On a hand-steered cart the drive motor stands upright on its gearbox, exactly where the steering column should go. This part passes the column's torque round the motor. Heights are from the gearbox's top face.

- Gearbox sides: 200 mm apart, 80 mm wide, reaching 43 mm down. Each has two M10 threads 20 mm down, 22 mm either side of the steering axis.
- Motor 172 mm in diameter, with its brake 297 mm high.
- A 15 mm thick stop plate and a 40 mm column are welded on top, on the axis. A fixed bridge starts at 355 mm.
- Leads run down the column's 22 mm bore and on past the motor.
- Torque up to 130 N m; the assembly swings 90° each way.
- Nothing may leave a 150 mm radius.
- Yearly need: 200.

A U-shaped strap over the motor is the shortest way round it. I bend it from 80 × 8 mm S235 flat bar, whose width matches the gearbox sides, so the long edges need no cutting.

The legs are 200 mm apart inside, which leaves 14 mm beside the motor. The top's outer face is at 335 mm. That gives 30 mm over the brake for the leads to turn, and 5 mm between the stop plate and the bridge.

The torque puts 130 / 0.208 = 625 N on each leg. At the screws, 351 mm lower, this bends the drilled section to about 35 MPa. The bar's width lies in the direction of that force.

The inside bend radius is 10 mm. Each leg has two 11 mm holes for M10, and the top has a 22 mm hole in line with the column's bore.

The model, in CadQuery:

```python
"""Steering yoke. Y points up from the floor; the gearbox's top face is at y = 345, and the steering axis is x = z = 0."""

import cadquery as cq

SIDES = (-1, 1)
YOKE_T, YOKE_R, YOKE_HALF, YOKE_W, YOKE_LOW, YOKE_TOP, YOKE_SCREW = 8, 10, 108, 80, 305, 680, (22, 325)
COLUMN_BORE = 22


def arch(half, top, radius):
    """A block standing on YOKE_LOW, with its two upper corners rounded."""
    return (
        cq.Workplane("XY", origin=(0, YOKE_LOW, 0))
        .box(2 * half, top - YOKE_LOW, YOKE_W, centered=(True, False, True))
        .edges("|Z and >Y")
        .fillet(radius)
    )


yoke = arch(YOKE_HALF, YOKE_TOP, YOKE_R + YOKE_T).cut(arch(YOKE_HALF - YOKE_T, YOKE_TOP - YOKE_T, YOKE_R))

screws = (
    cq.Workplane("YZ", origin=(-YOKE_HALF, 0, 0))
    .pushPoints([(YOKE_SCREW[1], s * YOKE_SCREW[0]) for s in SIDES])
    .circle(11 / 2)
    .extrude(2 * YOKE_HALF)
)
column = cq.Workplane("XZ", origin=(0, YOKE_TOP, 0)).circle(COLUMN_BORE / 2).extrude(YOKE_T)

result = yoke.cut(screws).cut(column)
```
